The swinging leg of a motorcycle side stand carries the load from road to bracket. Datum: pivot axis z, inboard positive, at mid-tongue; x along the leg, y forward when lowered (mm).

- Bracket tongue: 9.4 thick, reaching 16.7 from the pivot. Stop edges meet the leg at y = ±12.5, x = 18 to 25.
- Pivot bolt from inboard: shoulder 11.9 × 17.15, then M10 × 1.25, with a lock nut. Tightening must not grip the tongue.
- Spring hook: 3 wire, pulling 354 N toward the pivot; inside of hook at x = 151.7, z = 28.
- Boot peg: 11 diameter rod along −z at x = 196; 300 N on it, 120 from its root.
- Road plane, leg lowered: through (235, 0, 0), normal (0.715, −0.275, 0.643). It pushes with 1,000 N, once 1,500 N; at 800 N, at most 1.5 MPa.
- Salt and wet; 20,000 a year.

Fork, shank, spring lug and foot form one drop forging in 42CrMo4, so no weld sits near the pivot, where bending is greatest. The shank tapers from 18.5 to 15.5 mm. At its thick end, 162 N·m gives roughly 260 MPa. It is hardened to 34 HRC, then nickel-chrome plated and baked.

The lug lies in the parting plane, with 6° of draft. The fork is forged solid. Milling then cuts a 9.7 mm slot, 18 mm deep from the pivot, with 1.5 mm root corners. This root is the most stressed place.

The inboard ear is 7.15 mm thick with a plain 12 mm bore. The bolt's shoulder passes through it and seats on the threaded ear, 9.15 mm thick, so the slot cannot close.

The lug's tip leans toward the foot and keeps the hook on. The foot is bent 48° and twisted 16° to lie flat, up to 24 mm wide. A faced pad with an 11.2 mm socket, 4 mm deep, locates the peg for welding.

The model, in CadQuery:

```python
"""Leg."""

from math import asin, atan2, cos, degrees, radians, sin, sqrt, tan
import cadquery as cq

DOWN = 21
BEND = 50  # between the pivot and the frame bolts
LEAN = 10
ROAD = cq.Vector(cos(radians(BEND - LEAN)), 0, sin(radians(BEND - LEAN)))  # straight down, when the motorcycle is parked
DRAFT = 6
CLEVIS_W, CLEVIS_H, CLEVIS_L, CLEVIS_Z = 25, 30, 25, -1  # the threaded ear is the thicker, because the load pries on its tip
PEG_X = 196
PEG_D = 11
CLEVIS = [(x, CLEVIS_Z, 0, CLEVIS_W, CLEVIS_H, 5) for x in (0, CLEVIS_L)]
NECK = [CLEVIS[-1], (28, -0.5, 0, 24, 27, 5.5), (31, 0, 0, 21.5, 23, 7), (34, 0, 0, 19.5, 20, 8), (38, 0, 0, 18.5, 18.5, 8.7)]
SHANK = [NECK[-1], (215, 0, 0, 15.5, 15.5, 7.3)]
SOLE = cq.Vector(ROAD.x * cos(radians(DOWN)), -ROAD.x * sin(radians(DOWN)), ROAD.z)
HEEL = cq.Vector(235, 0, 0)
FOOT_ANGLE, TWIST = degrees(atan2(SOLE.x, SOLE.z)), degrees(asin(-SOLE.y))
FOOT_FROM, FOOT_TO, FOOT_W, FOOT_T, FOOT_YAW = 10, 41, 24, 7, 10


def on_sole(s, depth=0):
    """The place (x, z) that lies s along the sole from the heel, and depth inside it."""
    a = radians(FOOT_ANGLE)
    return HEEL.x + s * cos(a) - depth * sin(a), HEEL.z - s * sin(a) - depth * cos(a)


def foot_row(s, width, height):
    return *on_sole(s, height / 2), -FOOT_ANGLE, width, height, min(width, height) / 3, TWIST, (FOOT_FROM - s) * tan(radians(FOOT_YAW))


FOOT = [foot_row(FOOT_FROM, 19, 10), foot_row(FOOT_TO, FOOT_W, FOOT_T)]
TOE = [foot_row(FOOT_TO + FOOT_W / 2 * sin(a), FOOT_W * cos(a), FOOT_T * sqrt(cos(a))) for a in map(radians, range(0, 90, 14))]
KNEE = [SHANK[-1], (222.5, -0.9, -15, 16, 14.3, 6.3, 5), (230, -4.6, -34, 17.2, 11.8, 4.6, 12), FOOT[0]]
LUG = [(146.5, 3, 90, 13, 58, 6), (146.5, 9, 90, 9.5, 42, 4.4), (146.5, 14, 90, 8, 26, 3.7), (145.5, 21, 90, 7.5, 15, 3.5), (146, 28, 85, 7, 11, 3.3), (148.5, 35, 70, 7, 11, 3.3)]
PEG_PAD = [(PEG_X, z, 90, *size) for z, *size in ((2, 11, 23, 5), (-2.5, 16.5, 22, 7.6), (-7, 18.5, 19.5, 8.6), (-10, 13, 13, 6), (-11.5, 3, 3, 1))]  # leaves a land for the fillet weld
PAD_Z, SOCKET_D, SOCKET_Z = -7, PEG_D + 0.2, -3  # the socket locates the peg for welding
SLOT_W, SLOT_END, SLOT_R = 9.7, 18, 1.5
SEAT_D, HEAD_Z, NUT_Z = 21, 12, -14  # spot faces for head and nut
BORE_D = 12
THREAD_D = 10


def station(x, z, slope):
    return cq.Plane(origin=(x, 0, z), xDir=(0, 1, 0), normal=(cos(radians(slope)), 0, sin(radians(slope))))


def forged_section(width, height, r, twist=0, y=0):
    """A rounded section that leans in on both sides of the parting line; where it is twisted, that line moves out to two opposite corners."""
    parting = (width / 2 - r) * twist / TWIST
    top = height / 2 + parting * tan(radians(twist))
    half = [(parting, top), (-width / 2, top - (width / 2 + parting) * tan(radians(max(twist, DRAFT)))), (-width / 2, (width / 2 - parting) * tan(radians(DRAFT)) - top)]
    outline = cq.Wire.makePolygon([cq.Vector(u, v, 0) for u, v in half + [(-u, -v) for u, v in half]], close=True)
    section = cq.Sketch().face(outline).vertices("<X or >X").fillet(r).reset()
    return section.moved(cq.Location((y, y * tan(radians(twist)), 0)))


def make_forging():
    forging = cq.Workplane()
    for rows in (CLEVIS, NECK, SHANK, KNEE, FOOT, TOE, LUG, PEG_PAD):
        sections = [forged_section(*row[3:]).wires().val().moved(cq.Location(station(*row[:3]))) for row in rows]
        forging = forging.union(cq.Workplane(obj=cq.Solid.makeLoft(sections)))
    # Round ends of clevis and lug
    for row, middle, about in ((CLEVIS[0], (CLEVIS_H, 0), (0, 1, 0)), (LUG[-1], (0, -CLEVIS_H), (-1, 0, 0))):
        half = forged_section(*row[3:]).push([middle]).rect(2 * CLEVIS_H, 2 * CLEVIS_H, mode="i").reset()
        forging = forging.union(cq.Workplane(station(*row[:3])).placeSketch(half).revolve(180, (0, 0, 0), about))
    return forging


slot = cq.Workplane("XZ").rect(2 * SLOT_END, SLOT_W).extrude(CLEVIS_W, both=True).edges("|Y").fillet(SLOT_R)
leg = make_forging().cut(slot)
# Spot faces, plain ear and peg socket, each cut outward from its floor
for x, z, d, way in ((0, HEAD_Z, SEAT_D, 1), (0, NUT_Z, SEAT_D, -1), (0, 0, BORE_D, 1), (PEG_X, PAD_Z, SEAT_D, -1), (PEG_X, SOCKET_Z, SOCKET_D, -1)):
    leg = leg.cut(cq.Workplane("XY", origin=(x, 0, z)).circle(d / 2).extrude(way * CLEVIS_H))
leg = leg.cut(cq.Workplane("XY").circle(THREAD_D / 2).extrude(CLEVIS_H, both=True))

result = leg
```
